The deck of an inspection robot overhangs the sealed tub beneath it at the rear. Two of these parts, 50 mm left and right of the middle, hold that overhang to the tub's lid. Distances are behind the robot's middle and above the floor.

- The lid is 2 mm aluminium with its top at 326 mm, and it ends 284 mm behind. It must stay free of holes here.
- The deck's underside slopes down at 7.1 degrees, from 363 mm high at 276 mm behind to 357 mm at 324 mm behind.
- One M5 screw comes from above through the deck, 315 mm behind. Nobody can reach a nut from below.
- The deck is lifted off straight up. A panel under it then passes this part through a slot 30 mm wide that ends 331 mm behind.
- The load is 34 N up or down: half of about 1 kg of shell at 7 g.
- Output: 200 a year.

The screw sits 31 mm behind the lid's end, so the part has to stand on the lid and reach out over its edge. A Z of 2 mm 5052 sheet does this with two bends. Its foot runs forward on the lid and is welded there, which needs no hole. The web stands 278 mm behind, and the top flange runs back under the deck at the deck's own 7.1 degrees, so the screw doesn't bend it when tightened.

A 6.4 mm hole in the flange takes an M5 clinch nut, pressed in before assembly, so the screw needs only one hand from above.

The width is 26 mm and the flange ends at 324 mm. Both pass the slot, with 2 mm on each side and 7 mm at the end. The screw's 38 mm lever gives 34 × 38 / 17.3 = 75 MPa at the upper bend, well under the sheet's yield of about 190. The foot is the weak spot, since the weld softens the sheet there to a yield of about 90. The seams must run along both sides of the foot up to the lower bend. The lever is 41 mm there and the stress 34 × 41 / 17.3 = 81 MPa, so it holds, but with little to spare.

The model, in build123d:

```python
"""Rear stay."""

from math import radians, tan
from build123d import *

SHEET = 2
SEAM = 0.1  # root gap on each side of a weld
CLINCH_HOLE = {4: 5.4, 5: 6.4}
X, Y, Z = Vector(1, 0, 0), Vector(0, 1, 0), Vector(0, 0, 1)


def other(p):
    """The same point on the left side."""
    return Vector(-p.X, p.Y, p.Z)


def across(*half):
    """A symmetric facet from the corners of its right half."""
    return [*half, *map(other, reversed(half))]


def normal(facet):
    """Corners run anticlockwise, seen from outside."""
    return sum((a.cross(b) for a, b in zip(facet, [*facet[1:], facet[0]])), Vector()).normalized()


def flat_of(*corners):
    return Plane(corners[0], z_dir=normal(corners))


def meet(a, b, c):
    """The point that three planes share."""
    p, q, r = a.z_dir, b.z_dir, c.z_dir
    return (q.cross(r) * p.dot(a.origin) + r.cross(p) * q.dot(b.origin) + p.cross(q) * r.dot(c.origin)) / p.dot(q.cross(r))


def at_x(x):
    return Plane((x, 0, 0), z_dir=X)


def at_y(y):
    return Plane((0, y, 0), z_dir=Y)


def at_z(z):
    return Plane((0, 0, z), z_dir=Z)


def both_sides(middle, right):
    return middle | right | {f"{name} left": [other(p) for p in reversed(facet)] for name, facet in right.items()}


def spot(facet, x=None, y=None, z=None, along=X):
    """A sketch plane on the outside of a facet, at the point with the two given coordinates."""
    n = normal(facet)
    given = [plane(v) for plane, v in ((at_x, x), (at_y, y), (at_z, z)) if v is not None]
    return Plane(meet(flat_of(*facet), *given), x_dir=along - n * along.dot(n), z_dir=n)


def folded(skin, names, t, between=(), relief=0, broken=0):
    """Sheet under the named facets of a skin. Each is bent, at a radius of t, from the first before it that shares an edge; edges that meet other facets stand back for a weld,
    as do the free edges of the facets that lie between two walls. relief cuts each bend back at its ends.
    broken chamfers the cut edges, all but a seam's root."""
    edges = {name: list(zip(facet, [*facet[1:], facet[0]])) for name, facet in skin.items()}
    ways = {name: normal(facet) for name, facet in skin.items()}
    beside = {(name, i): (mate, k) for name in names for i, (a, b) in enumerate(edges[name]) for mate in skin
              for k, (c, d) in enumerate(edges[mate]) if (a - d).length + (b - c).length < 0.01}
    bends = [next(edge for edge, (mate, _) in beside.items() if mate == name and edge[0] in names[:n]) for n, name in enumerate(names) if n]
    bent = {*bends, *(beside[edge] for edge in bends)}

    def fold(name, i):
        a, b = edges[name][i]
        return ways[name].get_signed_angle(ways[beside[name, i][0]], b - a) if (name, i) in beside else None

    def back(name, i):
        angle = fold(name, i)
        if angle is None:
            return 1.3 * t * (name in between)
        return t * tan(radians(abs(angle)) / 2) * ((angle > 0) + ((name, i) in bent)) + SEAM * ((name, i) not in bent)

    solids, ends = [], {}
    for name in names:
        n = ways[name]
        lines = [(a + n.cross((b - a).normalized()) * back(name, i), b - a) for i, (a, b) in enumerate(edges[name])]
        corners = []
        for (p, u), (q, v) in zip([lines[-1], *lines], lines):
            turn = u.cross(v).dot(n)
            corners.append([p + u, q] if abs(turn) < 0.1 * u.length * v.length and u.dot(v) > 0 else [p + u * ((q - p).cross(v).dot(n) / turn)])
        ends |= {(name, i): (c[-1], corners[(i + 1) % len(corners)][0]) for i, c in enumerate(corners)}
        points = [p for c in corners for p in c]
        slab = Solid.extrude(Face(Wire.make_polygon([p for p, q in zip(points, [*points[1:], points[0]]) if (p - q).length > 1e-4])), n * -t)
        cut = [(a + b) / 2 - n * depth for side, (a, b) in ends.items() if side[0] == name and side not in bent
               for depth in ((t * (fold(*side) < 0),) if side in beside else (0, t))]
        raw = [e for e in slab.edges() if any((e.center() - p).length < 0.01 for p in cut)]
        solids.append(slab.chamfer(broken, None, raw) if broken and raw else slab)
    for edge in bends:
        (a, b), (d, c), n, angle = ends[edge], ends[beside[edge]], ways[edge[0]], fold(*edge)
        u = (b - a).normalized()
        a, b = a + u * (max((c - a).dot(u), 0) + relief), b + u * (min((d - b).dot(u), 0) - relief)
        section = Face(Wire.make_polygon([a, b, b - n * t, a - n * t]))
        solids.append(Solid.revolve(section, abs(angle), Axis(a - n * 2 * t, u) if angle > 0 else Axis(a + n * t, -u)))
    return solids[0].fuse(*solids[1:], tol=1e-5).clean() if bends else solids[0]


def channel(path, width, t, broken=0):
    """A strip, width wide along x, bent along a path of (y, z) corners; the metal lies to the right of the path."""
    skin = {k: across(Vector(width / 2, *a), Vector(width / 2, *b)) for k, (a, b) in enumerate(zip(path, path[1:]))}
    return folded(skin, list(skin), t, broken=broken)


DECK_Z = 377
deck_rear, deck_corner = Vector(88, -179, DECK_Z), Vector(168, -179, DECK_Z)
deck_side, deck_front = Vector(168, 120, DECK_Z), Vector(64, 187, DECK_Z)
brow_top, brow_low = Vector(88, -340, 357), Vector(88, -340, 327)
TAIL_Y, LIP_Y, LIP_Z, KNEE_Z, CHEEK_X, RECESS_X, RECESS_Y = -301, -361, 239, 277, 187, 130, -291
tail_top, tail_wide = Vector(241, TAIL_Y, 351), Vector(259, TAIL_Y, 302)
lip_in, lip_out = Vector(RECESS_X, LIP_Y, LIP_Z), Vector(213, LIP_Y, LIP_Z)
knee = Vector(CHEEK_X, TAIL_Y, KNEE_Z)
SKIRT_LEAN = 0.05
skirt_plane = Plane(tail_wide, z_dir=(1, 0, -SKIRT_LEAN))


def on_skirt(y, z):
    return meet(skirt_plane, at_y(y), at_z(z))


waist, arch_rear, arch_front, arch_tip = on_skirt(68, 263), on_skirt(143, 357), on_skirt(206, 357), on_skirt(342, 206)
hem = [on_skirt(y, z) for y, z in ((-304, 212), (-266, 230), (105, 208), (180, 226))]
FENDER_X, NOSE_Y, NOSE_X, FOOT_Y = 200, 325, 175, 62
nose_top = Vector(NOSE_X, NOSE_Y, 314)
slope_plane, wing_plane = flat_of(deck_corner, tail_top, deck_side), flat_of(deck_front, deck_side, nose_top)
fender_plane = flat_of(arch_front, arch_tip, arch_tip - X)
cheek_top = meet(flat_of(deck_rear, brow_top, tail_top), at_x(CHEEK_X), at_y(TAIL_Y))
cheek_low = meet(flat_of(brow_top, brow_low, knee), flat_of(lip_in, lip_out, knee), at_x(RECESS_X))
foot = meet(slope_plane, flat_of(tail_top, tail_wide, waist), at_y(FOOT_Y))
fender_rear = meet(slope_plane, wing_plane, at_x(FENDER_X))
fender_top = meet(flat_of(fender_rear, arch_rear, arch_front), fender_plane, at_x(FENDER_X))
fender_low = meet(wing_plane, fender_plane, at_x(FENDER_X))
nose_low = meet(fender_plane, at_x(NOSE_X), at_y(NOSE_Y))
recess_top, recess_mid, recess_low = (Vector(p.X, RECESS_Y, p.Z) for p in (brow_low, cheek_low, lip_in))
BODY = both_sides(
    {"plateau": across(deck_rear, deck_corner, deck_side, deck_front), "rear slope": across(brow_top, deck_rear), "brow": across(brow_low, brow_top),
     "front slope": across(deck_front, nose_top), "nose": across(nose_top, nose_low), "roof": across(recess_top, brow_low)},
    {"side slope": [deck_corner, tail_top, foot, fender_rear, deck_side], "hip": [deck_rear, tail_top, deck_corner], "quarter": [deck_rear, brow_top, cheek_top, tail_top],
     "shoulder": [tail_top, tail_wide, waist, foot], "skirt": [tail_wide, *hem, arch_tip, arch_front, arch_rear, waist],
     "heel": [tail_wide, lip_out, hem[0]], "tail": [cheek_top, knee, tail_wide, tail_top], "gore": [knee, lip_out, tail_wide],
     "cheek": [brow_top, brow_low, cheek_low, knee, cheek_top], "lip": [cheek_low, lip_in, lip_out, knee],
     "flare": [foot, waist, arch_rear], "ramp": [foot, arch_rear, fender_rear], "fender": [fender_rear, arch_rear, arch_front, fender_top],
     "fender front": [fender_top, arch_front, arch_tip, nose_low, fender_low], "fender wall": [fender_rear, fender_top, fender_low],
     "wing": [deck_front, deck_side, fender_rear, fender_low, nose_top], "nose cheek": [fender_low, nose_low, nose_top],
     "jamb": [brow_low, recess_top, recess_mid, cheek_low], "jamb foot": [cheek_low, recess_mid, recess_low, lip_in]})
TUB_Z = 322
SQUEEZED = 2
LID_Z = TUB_Z + SQUEEZED
LID_TOP = LID_Z + SHEET
STAY_SCREW_X = 50
STAY_W = 26
STAY_SCREWS = {name: [spot(BODY[name], x=x, y=y) for x in (-STAY_SCREW_X, STAY_SCREW_X)] for name, y in (("rear slope", -315), ("front slope", 224))}


def pierce(d, wall=SHEET):
    """A hole through one wall, for a place on its outside."""
    return Solid.make_cylinder(d / 2, wall + 2, Plane.XY.offset(-wall - 1))


facet = "rear slope"
web_y = -278
tip_y = -324

under = flat_of(*BODY[facet]).offset(-SHEET)
path = [(web_y * (1 - 24 / abs(web_y)), LID_TOP + SHEET), (web_y * (1 - SHEET / abs(web_y)), LID_TOP + SHEET),
        *((y, meet(under, at_x(0), at_y(y)).Z) for y in (web_y * (1 - SHEET / abs(web_y)), tip_y))]
with BuildPart() as part:
    add(channel(path if tip_y > 0 else path[::-1], STAY_W, SHEET))
    with Locations(Pos(X=STAY_SCREW_X) * STAY_SCREWS[facet][0].location):
        add(pierce(CLINCH_HOLE[5], 2 * SHEET), mode=Mode.SUBTRACT)

result = part.part
```
